- Holds one screw of a thin cover plate under a drone's foam wing.
- Datum: the screw's axis at the wing's underside; heights run up into the wing.
- The foam skin is 4 mm thick, with a notch 8.2 mm wide round the axis. A large opening begins 6.5 mm to one side.
- The anchor is glued on the skin's inner face, in a duct 54.4 mm wide.
- The plate's upper face is at 0.8 mm. An M3 × 6 screw comes from below into a brass insert, 4 mm long, that needs a 4 mm hole.
- Leads run along the duct from 6.5 mm up, no nearer than 6.5 mm to the axis; thinner ones pass over it, 19.8 mm up.
- Load: 1.7 N down in a 3.5 g pull-up, and the screw's tightening.
- 1,200 a year.

Foam cannot hold a thread or take a screw's pull at one point, so the anchor spreads it. A flange of 11 × 53 mm nearly fills the duct's width and bears on about 490 mm² of skin. It is 1.5 mm thick, so its top lies at 5.5 mm, under the leads.

An 8 mm boss passes down through the notch and ends at 0.8 mm. The plate is drawn against the boss and does not crush the foam. The boss leaves 2 mm of wall round the insert's hole and rises to 7.5 mm, between the leads. Above the insert a 3.4 mm hole runs through for the screw's end.

The pieces are tiny and pack closely in a powder bed, so 1,200 a year need no mould. PA12 lets the insert be melted in.

The model, in OpenSCAD:

```openscad
// Plate anchor.

$fn = 96;

M3_CLEAR = 3.4;
SKIN = 4;  // the foam under the duct
BAY_PLATE = [118, 60, 0.8];
ANCHOR = [11, 53, 1.5];  // lies on the inside of the skin and holds the plate's screw
ANCHOR_BOSS = [8, 7.5];
eps = 0.01;

low = BAY_PLATE[2];
d = ANCHOR_BOSS[0];
top = ANCHOR_BOSS[1];

module rounded_rectangle(size, r) {
    offset(r = r)
        square([size[0] - 2 * r, size[1] - 2 * r], center = true);
}

module anchor() {
    difference() {
        union() {
            translate([0, 0, SKIN])
                linear_extrude(height = ANCHOR[2])
                    rounded_rectangle([ANCHOR[0], ANCHOR[1]], 2);
            translate([0, 0, low])
                cylinder(d = d, h = top - low);
        }
        translate([0, 0, low - eps])
            cylinder(d = 4, h = 4 + eps);  // for INSERT M3 x 4
        cylinder(d = M3_CLEAR, h = top + eps);
    }
}

anchor();
```
